An electric screwdriver's motor sits in a square aluminium tube, 32 mm across with 3 mm corner radii and a 28.4 mm bore. This part closes the tube's upper end and carries the encoder's connector on the tube's axis. The connector has an M12 x 1 thread 8 mm long below its 16 mm hexagon, and is held from inside by a nut 18 mm across flats and 6 mm thick. The tube's end has four M2.5 threads, 12.4 mm from the axis in both directions, and there is 20 mm of free height below it. The only load is a hand pushing or pulling the plug, in a dry factory. 300 are needed a year.

The connector's thread settles the thickness. It is 8 mm long and the nut takes 6, so a 2 mm plate lets the nut engage fully. A flat plate is enough, as the tube's end supports it all round and the nut hangs free in the bore.

I laser-cut it from 6061 sheet, outline and holes in one go, then tumble it and anodise it all over; it has no threads or fits to mask. The outline repeats the tube's 32 mm square and 3 mm corners, so no edge stands out. The middle hole is 12.3 mm for the M12 thread. Four 2.9 mm holes take M2.5 screws and leave 2.15 mm of metal to the edge. These holes have 0.2 mm of play all round, which absorbs the position error of the tapped holes.

The part in build123d (millimetres):

```python
"""Driver cap."""

from build123d import *

CLEARANCE = {2: 2.4, 2.5: 2.9, 3: 3.4, 4: 4.5, 5: 5.5, 6: 6.6, 8: 9}
CASE = 32
CASE_R = 3
CASE_SCREW = 12.4
CAP_T = 2

with BuildPart() as part:
    with BuildSketch():
        RectangleRounded(CASE, CASE, CASE_R)
        Circle(12.3 / 2, mode=Mode.SUBTRACT)  # M12 panel socket
        with GridLocations(2 * CASE_SCREW, 2 * CASE_SCREW, 2, 2):
            Circle(CLEARANCE[2.5] / 2, mode=Mode.SUBTRACT)
    extrude(amount=CAP_T)

result = part.part
```
